Under each corner of a toy car's deck, a bracket carries a 2 mm steel axle turning at up to 670 rpm. The datum lies on the deck's underside, midway between two pilot holes for 2 mm tapping screws, 5 mm apart along the car; the screw heads are 3.5 mm across. The axle crosses the car 6.5 mm below the datum, and a second position 3.6 mm below is wanted for a smaller gear. A 5 mm collar or gear hub rubs on the bracket's outer face, 3.4 mm outboard, and may push inward with 15 N. A gear disc turns 5.5 mm outboard. The bracket also sets the gear mesh, so it must not shift on its screws. Damp hands will touch it. The yearly need is 800,000.

At 800,000 a year a progressive die pays, and a punched hole can be the bearing itself. I use quarter-hard DC01, 0.76 mm thick, tumbled and nickel plated against damp hands.

The 15 N push acts 6.1 mm from the foot's mid-thickness, so the foot sees 92 N·mm. Across its two screw holes 9.4 - 4.2 = 5.2 mm of width remains, which gives 183 MPa against a yield of 310 MPa.

Screw holes of 2.1 mm let the bracket shift only 0.05 mm each way. The axle holes are also 2.1 mm, for 0.1 mm of running play. The inside bend radius is 0.4 mm: the screw head comes within 0.89 mm of the upright, and a larger radius than that would lift it.

The upright tapers to a round tip of 2.5 mm radius, which leaves 1.45 mm of steel beyond the axle's hole; 0.8 mm remains between the two axle holes.

The model, in CadQuery:

```python
"""Axle bracket. The foot lies on z = 0 with its screws on the x axis; the upright rises at +y, the outboard side.

It is drawn upside down: z = 0 is the underside of the deck plate, and +z points down from it.
"""

import math
import cadquery as cq

GRID = 5
SCREW_HOLE_D = 2.1  # close, so that the screws locate the axle for the gear mesh
BRACKET_W, BRACKET_CORNER = 9.4, 0.4
BRACKET_T, BRACKET_BEND_R = 0.76, 0.4  # 22 gauge strip
BRACKET_HEEL, BRACKET_TOE = 3.4, 2.3  # from the screws to the upright's outer face, and to the foot's end
BRACKET_SHOULDER, BRACKET_TIP_R = 1.5, 2.5
AXLE_DROP = 6.5  # the axle's hole, below the plate
SPARE_DROP = 3.6  # a second hole, for a smaller gear
JOURNAL_D = 2.1  # 0.1 of play on the axle


def polar(radius, degrees):
    return radius * math.cos(math.radians(degrees)), radius * math.sin(math.radians(degrees))


def bracket_tangent():
    """Where the upright's slanted edge meets its round tip: across, and below the plate."""
    dx, dz = BRACKET_W / 2, BRACKET_SHOULDER - AXLE_DROP
    x, z = polar(BRACKET_TIP_R, math.degrees(math.atan2(dz, dx) + math.acos(BRACKET_TIP_R / math.hypot(dx, dz))))
    return x, AXLE_DROP + z


inside = BRACKET_HEEL - BRACKET_T
bend = BRACKET_BEND_R + BRACKET_T
tip_x, tip_z = bracket_tangent()

foot = (
    cq.Workplane("YZ")
    .moveTo(-BRACKET_TOE, 0)
    .lineTo(BRACKET_HEEL - bend, 0)
    .tangentArcPoint((BRACKET_HEEL, bend), relative=False)
    .lineTo(BRACKET_HEEL, BRACKET_SHOULDER)
    .lineTo(inside, BRACKET_SHOULDER)
    .lineTo(inside, bend)
    .tangentArcPoint((inside - BRACKET_BEND_R, BRACKET_T), relative=False)
    .lineTo(-BRACKET_TOE, BRACKET_T)
    .close()
    .extrude(BRACKET_W / 2, both=True)
    .edges("|Z and <Y")
    .fillet(BRACKET_CORNER)
)

upright = (
    cq.Workplane("XZ", origin=(0, BRACKET_HEEL, 0))
    .moveTo(-BRACKET_W / 2, BRACKET_SHOULDER)
    .lineTo(BRACKET_W / 2, BRACKET_SHOULDER)
    .lineTo(tip_x, tip_z)
    .threePointArc((0, AXLE_DROP + BRACKET_TIP_R), (-tip_x, tip_z))
    .close()
    .pushPoints([(0, AXLE_DROP), (0, SPARE_DROP)])
    .circle(JOURNAL_D / 2)
    .extrude(BRACKET_T)
)

result = (
    foot.union(upright)
    .faces("<Z")
    .workplane(origin=(0, 0, 0))
    .rarray(GRID, 1, 2, 1)
    .hole(SCREW_HOLE_D)
)
```
